We need the top closure of a 25 mL glass syringe. It seals the barrel and leads the titrant into the valve above.

Measure downward from the valve's flat underside, unless stated.
- Valve port: M6 x 1, threaded 7 mm up, flat floor 8.5 mm up, with a 1.5 mm passage.
- Barrel: its end lies at 3.5 mm; 30 mm outside, 25.23 mm inside, with a lead-in 1.1 mm long.
- Piston: its crown rises to 10.5 mm at the very most.
- Stocked O-rings: 21 x 2.5 for the barrel, 2.5 x 1 for the port's floor.

Dosing makes 2 bar on the 500 mm² bore; filling can pull with up to 1 bar of suction. Titrants are dilute acids, alkalis and salts in water, at 10 to 40 °C. The cap is fitted from below, up a casing about 44 mm wide inside. Volume: 1,500 a year.

Two seals and a passage have to line up in one small piece that titrant touches. PCTFE is inert and creeps less than PTFE. Turning gives true grooves and faces at 1,500 a year.

- **Plug.** At 25.08 mm across it reaches 10 mm below the valve, 0.5 mm short of the piston's highest point, so little liquid stays behind.
- **Barrel seal.** The groove is 21 mm across, which squeezes the 2.5 mm cord by 15%. It starts 5.4 mm down, beyond the lead-in's end at 4.6 mm.
- **Flange.** It is 3 mm thick and bears on the valve, so the 0.2 × 500 = 100 N of dosing bypasses the thread. Suction puts 50 N on the nipple's 4.7 mm neck: 50 / 15.6 = 3.2 MPa.
- **Nipple.** When the flange lands, 0.75 mm is left for the 1 mm ring, a 25% squeeze.
- **Hexagon.** The flange is milled to 27 mm across flats, for a socket up the casing.
- **Passage.** It is 1.5 mm wide and 17.75 mm long, so it is drilled from both ends.

CAD program (build123d, mm):

```python
"""Barrel cap. A 27 mm socket reaches its hexagon up the casing's bore.

The solid's z = 0 is the flange's lower face, 3 mm below the valve's underside; z points up, toward the valve.
"""

from build123d import *

VALVE_Z = 273
STROKE = 50
BORE = 25.23
PISTON_Z = 178
PISTON_H = 20
CAP_Z = 256
CAP_FLATS = 27
CAP_RING = (21, 2.5)
CAP_GROOVE = 3.15
PORT_GAP = 0.75
VALVE_H = 14
PASSAGE = 1.5
PORT_DEPTH = 8.5


def outline(points):
    """A face inside (u, v) corners; a third number rounds that corner."""
    with BuildSketch() as face:
        Polygon(*[p[:2] for p in points], align=None)
        for u, v, radius in (p for p in points if len(p) > 2):
            fillet(face.vertices().sort_by_distance((u, v, 0))[0], radius)
    shape = face.face()
    return shape if shape.normal_at().Z > 0 else -shape


def turned(profile, plane=Plane.XZ, axis=Axis.Z):
    """The solid of revolution of an (r, z) profile."""
    with BuildPart() as body:
        with BuildSketch(plane):
            add(outline(profile))
        revolve(axis=axis)
    return body.part


def seal_groove(r, ring, z, width):
    return [(r, z - width / 2), (ring[0] / 2, z - width / 2), (ring[0] / 2, z + width / 2), (r, z + width / 2)]


PLUG_R, CAP_R, CAP_SEAL_Z = BORE / 2 - 0.075, 15.25, -4
CAP_T, CAP_PLUG = VALVE_Z - VALVE_H - CAP_Z, CAP_Z - PISTON_Z - PISTON_H - STROKE - 1
NIPPLE_TOP, NIPPLE_THREAD = CAP_T + PORT_DEPTH - PORT_GAP, CAP_T + 5.5  # its ring is squeezed 25% when the shoulder lands
CAP_PLUG_SIDE = [(PLUG_R - 0.5, -CAP_PLUG), (PLUG_R, 0.5 - CAP_PLUG), *seal_groove(PLUG_R, CAP_RING, CAP_SEAL_Z, CAP_GROOVE), (PLUG_R, 0)]
NIPPLE = [(2.35, CAP_T), (2.35, CAP_T + 1.5), (3, CAP_T + 1.5), (3, NIPPLE_THREAD - 0.6), (2.35, NIPPLE_THREAD), (2.35, NIPPLE_TOP)]
BARREL_CAP = [(0, -CAP_PLUG), *CAP_PLUG_SIDE, (CAP_R, 0), (CAP_R, CAP_T), *NIPPLE, (0, NIPPLE_TOP)]

with BuildPart() as cap:
    add(turned(BARREL_CAP))
    with BuildSketch():
        RegularPolygon(CAP_FLATS / 2, 6, major_radius=False)
    extrude(amount=20, both=True, mode=Mode.INTERSECT)
    Cylinder(PASSAGE / 2, 40, mode=Mode.SUBTRACT)

result = cap.part
```
